An arm's cables, a 12 mm bundle, run through the middle of a robot joint. They need a liner that turns with the output and also drives an angle encoder at the far end. Torque is only the drag of one small bearing and one lip seal.

From the output disc's seating face, going back:

- The disc has a 34 mm pocket, 3.5 deep, in front of that face. A 2 mm ring clamps the liner there, with six M2 screws on 25 passing through.
- A hard seal sleeve, 17 mm bore, is pressed on from 0 to 9.6. It comes over the liner's rear end.
- The motor shaft, 19 mm bore, turns round the liner at 2,020 rpm from 10.1 on.
- The encoder hub, 17 mm bore, has set screws at 109.8, at 0° and 90°. It is slid to a gauge.
- A 17 mm bearing sits from 113.6 to 118.6 and slides off with the cover, whose outer face is at 122.1.

Cables chafe inside as the arm moves. Yearly need: 1,200.

The bore is 14 mm, which gives the bundle 2 mm of room. Outside, the tube is turned to 16.94 mm; hard anodising adds 0.025 mm, so hub and bearing still slide. The wall is about 1.5 mm, and the motor shaft stays 1 mm away.

The first 9.6 mm is larger, at 17.03 mm, for the sleeve's press fit. The sleeve therefore slides freely along the rest of the tube and is pressed over its last stretch alone.

I turn it in one piece from 6061. Steel would weigh almost three times as much and gain nothing at this torque. The hard anodised skin takes the chafing.

The front flange is 33.8 mm across and 1.5 mm thick, which fills the pocket under the clamping ring. At the encoder a flat, 0.2 mm deep and 5 mm long, takes the set screw at 0° and keeps the hub from turning. The other one bears on the round.

The model, in FreeCAD:

```python
"""Output tube. Carries the arm's cables, and the output's angle back to its encoder.

The model's z = 0 is the flange's front face, 1.5 mm in front of the disc's seating face, and z runs to the rear.
The _Z values count from the joint's front face, 3.9 mm in front of the seating face.
"""

import FreeCAD as App
import Part
from FreeCAD import Vector

BORE_D = 14
LENGTH = 126
RECESS = 0.4
INSERT_D = 34
INSERT_T = 2
LEAD_IN = 0.5
INSERT_SCREWS = (25, 6, 0)  # circle, count, first
CLEAR = {2: 2.4, 2.5: 2.9, 3: 3.4, 4: 4.5}
TUBE_D = 17
TUBE_FLANGE_T = 1.5
TUBE_PLAY, SLEEVE_PRESS = 0.06, 0.03  # as turned; the hard anodising adds 0.025 to the tube
SLEEVE_END_Z = 13.5
TUBE_Z = RECESS + INSERT_T
POCKET_Z = TUBE_Z + TUBE_FLANGE_T
DECK_Z = 106.5
FLAT = 0.2
TUBE_FLAT_W = 5
SENSOR_BOARD_T = 1.2
SCALE_T = 1
SENSOR_GAP = 0.4
SENSOR_T = 0.9
HUB_DISC_T = 1.2
OUTPUT_HUB_L = 5
SCALE_OFF = SENSOR_T + SENSOR_GAP + SCALE_T  # from a face of the sensor board to the back of its magnet ring
OUTPUT_SCALE_Z = DECK_Z + SENSOR_BOARD_T + SCALE_OFF
OUTPUT_SET_Z = OUTPUT_SCALE_Z + HUB_DISC_T + OUTPUT_HUB_L / 2


def measured_from(station, rows):
    """Rows of a turned section, (diameter, station, chamfer), moved to the piece's own origin."""
    return [(row[0], round(row[1] - station, 3), *row[2:]) for row in rows]


def corners(rows):
    """The section's corners in the XZ plane, with its chamfers cut."""
    plain, out = [Vector(row[0] / 2, 0, row[1]) for row in rows], []
    for k, (row, here) in enumerate(zip(rows, plain)):
        near = (plain[k - 1], plain[(k + 1) % len(rows)])
        out += [here + (other - here).normalize() * row[2] for other in near] if len(row) > 2 else [here]
    return out


def section(rows):
    points = corners(rows)
    return Part.Face(Part.makePolygon(points + points[:1]))


def around(pattern, z=0):
    circle, count, first = pattern
    return [App.Rotation(Vector(0, 0, 1), first + 360 * k / count).multVec(Vector(circle / 2, 0, z)) for k in range(count)]


def flat(shaft, z, width):
    """What a set screw's flat takes off a shaft."""
    return Part.makeBox(2, shaft, width, Vector(shaft / 2 - FLAT, -shaft / 2, z - width / 2))


TUBE_END_Z = LENGTH - 0.5
OUTPUT_TUBE = measured_from(TUBE_Z, [
    (BORE_D, TUBE_Z), (INSERT_D - 0.2, TUBE_Z, 0.2), (INSERT_D - 0.2, POCKET_Z, 0.3), (TUBE_D + SLEEVE_PRESS, POCKET_Z), (TUBE_D + SLEEVE_PRESS, SLEEVE_END_Z),
    (TUBE_D - TUBE_PLAY, SLEEVE_END_Z + 1), (TUBE_D - TUBE_PLAY, TUBE_END_Z, LEAD_IN), (BORE_D, TUBE_END_Z, LEAD_IN)])

tube = section(OUTPUT_TUBE).revolve(Vector(0, 0, 0), Vector(0, 0, 1), 360)
holes = [Part.makeCylinder(CLEAR[2] / 2, TUBE_FLANGE_T + 2, point) for point in around(INSERT_SCREWS, -1)]
tube = tube.cut(holes)
tube = tube.cut(flat(TUBE_D - TUBE_PLAY, OUTPUT_SET_Z - TUBE_Z, TUBE_FLAT_W))

result = tube
Part.show(result)
```
